The pan axis of a drone's camera gimbal must meet a hard stop 323 degrees to each side of centre, further than a pin and a fixed lug can allow, and this part makes up the difference, at 20,000 a year. A fixed motor drum, 40 mm in diameter, has a 2 mm pin that stands 1.6 mm out of its side, 14 mm above the face of the turning arm. The drum ends 11.7 mm above that face, and under it the motor's rotor, just as wide, turns with the arm. The face carries a lug 4 mm wide and 2.6 mm high between radii of 20.25 and 21.7 mm. The motor pushes with 0.12 N m at most, all that it turns has a moment of inertia of about 0.0025 kg m² and reaches 180 degrees a second, there is room up to 25 mm above the arm's face, and the part must run without grease and cause next to no drag, because the motor has little torque to spare.

A loose ring round the drum can do this: the arm's lug first turns freely inside it, then takes it along until the ring meets the pin. I mould it in acetal, which slides dry on metal.

The ring is 46.2 mm across and 16.4 mm high, and its bore leaves about 0.3 mm all round the drum and the rotor. A rebate at each end runs all the way round but for one block, 28.6 degrees wide. The lower rebate, 3 mm high, takes the arm's lug; the upper one takes the pin. The lug has 160 degrees each way and the pin 163, which makes 323.

At the stop the motor's force is only 0.12 N m / 21 mm = 6 N, but the blow of what it turns is far greater. At full speed that carries 0.5 x 0.0025 x 3.14² = 0.012 J; if ring, pin and arm give 0.2 mm between them, the force peaks at 2 x 0.012 J / 0.2 mm = 120 N. The arm's lug bears on its block over 1.3 x 2.6 mm, which makes 36 MPa, and acetal yields at about 65 MPa, so the block holds. The round pin will dent its own block by some 0.05 mm, or 0.14 degrees, which does no harm. The blocks pass the force into the thick middle of the ring, so walls of about 1 mm behind the rebates are enough.

The upper rebate's floor lies 0.4 mm under the pin. The pin therefore also keeps the ring from climbing, and no other fixing is needed.

CAD program (CadQuery, mm):

```python
"""Stop ring."""

import math
import cadquery as cq

DRUM_D = 40
STACK_Z = 4.3
ROLL_STACK = (19, 33, 6)
PIN_Z = STACK_Z + ROLL_STACK[2] + 1.4 + 2.3
STOP_PIN = (2, 6)
OVERRUN = 3
STOP_RING_D, STOP_RING_H, STOP_REBATE, PAN_LUG = 46.2, 16.4, (21.85, 3, PIN_Z - 1.4), (4, 20.25, 21.7, 2.6)  # a loose ring lets the pan stop after more than a turn
PAN_RANGE = (-320, 320)


def tan(degrees):
    return math.tan(math.radians(degrees))


def half_angle(width, radius):
    return math.degrees(math.asin(width / 2 / radius))


PAN_LUG_HALF = half_angle(PAN_LUG[0], PAN_LUG[1])
RING_LUG_HALF = (360 - PAN_RANGE[1] - OVERRUN - half_angle(STOP_PIN[0], DRUM_D / 2 + 0.8) - PAN_LUG_HALF) / 2


def stop_rebate(mouth, floor, lug):
    """A rebate that runs all round but for a lug at this angle."""
    corners = [(DRUM_D / 2, mouth), (STOP_REBATE[0] + 0.08, mouth), (STOP_REBATE[0], floor), (DRUM_D / 2, floor)]
    return (
        cq.Workplane("XZ")
        .polyline(corners)
        .close()
        .revolve(360 - 2 * RING_LUG_HALF, (0, 0, 0), (0, 1, 0))
        .rotate((0, 0, 0), (0, 0, 1), lug + RING_LUG_HALF)
    )


waist = (DRUM_D + 0.7) / 2 - STOP_REBATE[2] * tan(0.6)  # the bore is drafted both ways from the floor of the upper rebate

result = (
    cq.Workplane("XZ")
    .polyline([
        ((DRUM_D + 0.7) / 2, 0),
        (STOP_RING_D / 2, 0),
        (STOP_RING_D / 2 - STOP_RING_H * tan(0.6), STOP_RING_H),
        (waist + 0.08, STOP_RING_H),
        (waist, STOP_REBATE[2]),
    ])
    .close()
    .revolve(360, (0, 0, 0), (0, 1, 0))
    .cut(stop_rebate(0, STOP_REBATE[1], 270))
    .cut(stop_rebate(STOP_RING_H, STOP_REBATE[2], 90))
)
```
